A five-pin connector sticks out of the left side of a small motor and needs a cover that leaves its mouth open to the front. Distances run from the motor axis to the left, and back from the stator's rear face.

The connector is 14.2 mm wide and lies 14.6 to 19 mm left, from 2 mm ahead of the datum (3.2 at its wall beside the motor) to 3 behind. Its circuit board follows, 0.8 mm thick and 14.3 wide, with pin tails to 4.7 mm. Pushing the plug in presses the board backward, and it needs support there.

The rear cap's side wall stands 14 mm left and has a window 16.3 mm wide and 5.2 deep, open toward the stator. Behind the wall, 12.2 mm left, runs a groove 1.5 mm wide and 18.7 long. The stator, whose side is also 14 mm left, closes the window. Keep within 24 mm left. Indoor use; 1,500 a year.

The stator closes the cap's window, so the cover can be trapped there without screws. Two lugs, 1.2 mm thick and 18.4 across, lie in the groove and overlap the window by about 1 mm on each side. They have 0.15 mm of play along the motor.

It is a nylon 6 moulding with walls of 0.6 mm, 0.75 round the connector, and half a degree of draft. Inside it is 14.8 mm wide at the mouth, 0.3 clear of the connector on each side, and its closed end stands clear of the pin tails.

Three ribs on each end wall reach about 0.83 mm inward and stop 0.15 mm behind the board. When the plug is pushed in, the board bends that far and then rests on them. The hood round the connector stands 0.15 mm proud of the closed end. The whole reaches 20.05 mm from the axis.

The part in CadQuery (millimetres):

```python
"""Connector cover.

Here z points back from the cover's mouth, which lies 2 mm ahead of the stator's rear face.
x is 0 on the motor axis and negative to the left. Names that end in _Y are stations along
the motor, measured back from its mounting face.
"""

import cadquery as cq

FRAME = 28
FLANGE_T = 1.5
HOUSING_L = 13
BRACKET_L = 18.5
CAP_ROOM_L = 5.2
SHEET_T, STATOR_SHEETS = 0.5, 33
FORMER_H = 3
BOARD_T = 0.8
COVER_X, COVER_W, COVER_T, COVER_Y, COVER_L, COVER_SIDE = -19.9, 16, 0.6, 47.5, 8.2, 4.9
COVER_PLAY, COVER_R, ROOT_R, DRAFT = 0.15, 0.6, 0.2, 0.5
BAND_L, BAND_STEP = 2, 0.15  # the seam round the cover's closed end
LUG_X, LUG_W, LUG_SPAN = -12.2, 1.2, 18.4
RIBS, RIB_X, RIB_PITCH, RIB_H = 3, -16.3, 1.6, 0.9
HOUSING_Y = FLANGE_T
BRACKET_Y = HOUSING_Y + HOUSING_L
STATOR_Y = BRACKET_Y + BRACKET_L
STACK_L = STATOR_SHEETS * SHEET_T
CAP_Y = STATOR_Y + STACK_L
BOARD_Y = CAP_Y + FORMER_H


def cover_room():
    """The inside of the connector cover; its ribs back the board when the plug is pushed in."""
    width, depth = COVER_W - 2 * COVER_T, COVER_L - COVER_T
    room = (
        cq.Workplane("XY", origin=(COVER_X + COVER_T, 0, 0))
        .rect(FRAME / 2, width, centered=(False, True))
        .extrude(depth, taper=DRAFT)
        .edges("not <Z")
        .fillet(ROOT_R)
    )
    ribs = (
        cq.Workplane("XY", origin=(RIB_X, 0, depth))
        .workplane(invert=True)
        .rarray(RIB_PITCH, width, RIBS, 2)
        .rect(COVER_T, 2 * RIB_H)
        .extrude(COVER_Y + depth - BOARD_Y - BOARD_T - COVER_PLAY, taper=DRAFT)
    )
    return room.cut(ribs)


front = CAP_Y + COVER_PLAY - COVER_Y
cover = (
    cq.Workplane("XY", origin=(COVER_X, 0, 0))
    .rect(LUG_X - COVER_X, COVER_W, centered=(False, True))
    .extrude(COVER_L, taper=DRAFT)
    .faces("<X")
    .edges("not <Z")
    .fillet(COVER_R)
)

# the hood round the connector stands a step proud of the closed end
hood_x0, hood_x1 = COVER_X - BAND_STEP, -FRAME / 2 - COVER_PLAY
hood_profile = (
    cq.Sketch()
    .rect(hood_x1 - hood_x0, COVER_W + 2 * BAND_STEP)
    .vertices("<X")
    .fillet(COVER_R)
    .reset()
)
hood = (
    cq.Workplane("XY", origin=((hood_x0 + hood_x1) / 2, 0, 0))
    .placeSketch(hood_profile)
    .extrude(COVER_L - BAND_L, taper=DRAFT)
)

# lugs, trapped between the stator and the cap
lugs = (
    cq.Workplane("XY", origin=(LUG_X, 0, front))
    .slot2D(LUG_SPAN, LUG_W, 90)
    .extrude(COVER_L - front, taper=DRAFT)
)

# clears the stator
stator_room = cq.Workplane("XY", origin=(COVER_X + COVER_SIDE, 0, 0)).box(
    FRAME, FRAME, front, centered=(False, True, False)
)

# clears the cap's floor
cap_room = cq.Workplane(
    "XY", origin=(-FRAME / 2 - COVER_PLAY, 0, CAP_Y + CAP_ROOM_L - COVER_Y)
).box(FRAME, FRAME, COVER_L, centered=(False, True, False))

result = cover.union(hood).union(lugs).cut(stator_room).cut(cap_room).cut(cover_room())
```
